- Carries and drives the rope drum of a small hoist.
- Datum: shaft axis and the drum-side face of the 6205 bearing; distances run toward the drum.
- 6205 (25 x 52 x 15 mm) from −15 to 0; inner ring 33.6 mm across outside.
- Gear wheel: 25 mm bore, hub from −45 to −15 mm, two opposite 8 mm keyways; a tight fit.
- Other gears turn across the shaft's end, from −51 mm on.
- Drum: 25 mm bore with one 8 mm keyway, from 10 to 149 mm.
- Bronze bush: 19.96 mm bore once pressed in, from 150 to 166 mm.
- Drum and bush go on by hand, without a press.
- Rope pull at the test load: 500 × 9.81 × 1.25 = 6.1 kN, anywhere from 22 to 137 mm. Torque: 310 N m at the motor's peak; 40 rpm.
- Needed: 30,000 a year.

One shaft takes the gear's torque at one end and the rope's pull along the rest. It is turned from 42CrMo4 bar that is bought tempered, so no hardening follows, and ground at the seats.

Wheel and bearing share one tight seat of 25.008 mm. A collar, 31 mm across and 10 mm long, stops the bearing on one side and the drum on the other, and stays within the bearing's inner ring. A circlip groove holds the wheel. The end stops 2 mm short of the gears that turn there.

The drum's seat is 24.96 mm, so the drum slides on. Its two keys lie in line, as the drum has one keyway: 310 / 0.0125 / (2 × 24 × 3) = 172 MPa. The wheel's hub is too short for that, so its two keys lie opposite each other.

The bush's journal is 19.86 mm, with 0.1 mm of play. If it took the whole test pull, its 19.5 mm undercut would see 6130 × 9.5 / 724 = 80 MPa.

The part in FreeCAD (millimetres):

```python
"""Drum shaft. Z runs along its axis toward the drum; the brief's zero, the 6205's drum-side face, lies at Z = 336."""

import math

import FreeCAD as App
import Part
from FreeCAD import Vector

SLIP = 0.04
JOURNAL_FIT = 0.008
LEAD_IN = 0.5
CENTRE_D, CENTRE_DEPTH = 4.25, 3.68  # DIN 332 A 2 x 4.25 without its pilot
END_X = 492
BOSS_LENGTH = 10
B6205 = (25, 52, 15)
WHEEL_KEY = (8, 7, 28, 4)
DRUM_KEY = (8, 7, 32, 4)
KEYWAY_R = 0.381
WHEEL_KEY_TURNS = (0, 180)  # two keys and a tight seat share the drum's torque
WHEEL_GROOVE = (23.9, 1.3)
OUTPUT_X = 291
OUTPUT_BEARING_X = 321
DRUM_X = 355
DRUM_WIDTH = 121
HUB_NECK = 9
JOURNAL_D = 20
JOURNAL_PLAY = 0.14
DRUM_COLLAR_D = 31
WHEEL_KEY_X, DRUM_KEY_X = (OUTPUT_X + OUTPUT_BEARING_X) / 2, (DRUM_X + 13, DRUM_X + DRUM_WIDTH - 13)


def outline(*corners):
    """A polygon; a third number rounds that corner."""
    points = [Vector(corner[0], 0, corner[1]) for corner in corners]
    edges = []
    last = points[-1]
    for i, corner in enumerate(corners):
        point = points[i]
        if len(corner) == 3:
            radius = corner[2]
            before = (points[i - 1] - point).normalize()
            after = (points[(i + 1) % len(points)] - point).normalize()
            half = before.getAngle(after) / 2
            reach = radius / math.tan(half)
            start, end = point + before * reach, point + after * reach
            middle = point + (before + after).normalize() * (radius / math.sin(half) - radius)
            edges.append(Part.LineSegment(last, start).toShape())
            edges.append(Part.Arc(start, middle, end).toShape())
            last = end
        else:
            edges.append(Part.LineSegment(last, point).toShape())
            last = point
    return Part.Face(Part.Wire(edges))


def turned(*corners):
    """Revolves a half section of (radius, height) about the Z axis."""
    return outline(*corners).revolve(Vector(0, 0, 0), Vector(0, 0, 1), 360)


def shaft_end(radius, height, way, size=LEAD_IN):
    """The corners of a chamfer, in rising order; the round lies on from it that way. A negative size gives a bore's mouth."""
    return [(radius - size, height), (radius, height + way * abs(size))][::way]


def press_end(radius, height, way):
    """A lead-in of 15 degrees, which guides the journal into its bush."""
    return [(radius - 0.4, height), (radius, height + way * 1.5)][::way]


def undercut(radius, height, way):
    """DIN 509 E 0.6 x 0.2 at a shoulder; the seat lies on from it that way."""
    return [(radius - 0.2, height, 0.6), (radius - 0.2, height + way * 1.2), (radius, height + way * 2)][::way]


def between_centres(corners):
    """Revolves a shaft's outside, with a centre hole in each end."""
    start, end = corners[0][1], corners[-1][1]
    return turned((0, start + CENTRE_DEPTH), (CENTRE_D / 2, start), *corners, (CENTRE_D / 2, end), (0, end - CENTRE_DEPTH))


def key_shape(key, shaft_d, middle, turn=0):
    """A round-ended key, or its seat, turned from the +X side of a shaft."""
    width, height, length, depth = key
    x, r = shaft_d / 2 - depth, width / 2
    low, high = middle - (length - width) / 2, middle + (length - width) / 2
    slot = Part.Wire([
        Part.LineSegment(Vector(x, r, low), Vector(x, r, high)).toShape(),
        Part.Arc(Vector(x, r, high), Vector(x, 0, high + r), Vector(x, -r, high)).toShape(),
        Part.LineSegment(Vector(x, -r, high), Vector(x, -r, low)).toShape(),
        Part.Arc(Vector(x, -r, low), Vector(x, 0, low - r), Vector(x, r, low)).toShape(),
    ])
    shape = Part.Face(slot).extrude(Vector(height, 0, 0))
    shape = shape.makeFillet(KEYWAY_R, [e for e in shape.Edges if e.BoundBox.XLength < height / 2])
    return shape.rotated(Vector(0, 0, 0), Vector(0, 0, 1), turn)


def ring_groove(groove, end, surface_d):
    d, width = groove
    return turned((d / 2, end - width), (surface_d / 2, end - width), (surface_d / 2, end), (d / 2, end))


def drum_shaft_section():
    """One seat for wheel and 6205, collar, drum seat and journal, in rising Z."""
    seat, slip, journal, collar = (B6205[0] + JOURNAL_FIT) / 2, (B6205[0] - SLIP) / 2, (JOURNAL_D - JOURNAL_PLAY) / 2, DRUM_COLLAR_D / 2
    start, end, shoulder = OUTPUT_BEARING_X + B6205[2], DRUM_X - HUB_NECK, DRUM_X + DRUM_WIDTH + HUB_NECK - 0.5
    return [*shaft_end(slip, OUTPUT_X - 4, 1), (slip, OUTPUT_X + 1), (seat, OUTPUT_X + 2), *undercut(seat, start, -1), *shaft_end(collar, start, 1, 0.3),
            *shaft_end(collar, end, -1), (slip, end, 0.6), *shaft_end(slip, shoulder, -1, 1), *undercut(journal, shoulder, 1), *press_end(journal, END_X + BOSS_LENGTH, -1)]


shaft = between_centres(drum_shaft_section())
shaft = shaft.cut(ring_groove(WHEEL_GROOVE, OUTPUT_X, B6205[0]))
for turn in WHEEL_KEY_TURNS:
    shaft = shaft.cut(key_shape(WHEEL_KEY, B6205[0], WHEEL_KEY_X, turn))
for x in DRUM_KEY_X:
    shaft = shaft.cut(key_shape(DRUM_KEY, B6205[0], x))

result = shaft
Part.show(result)
```
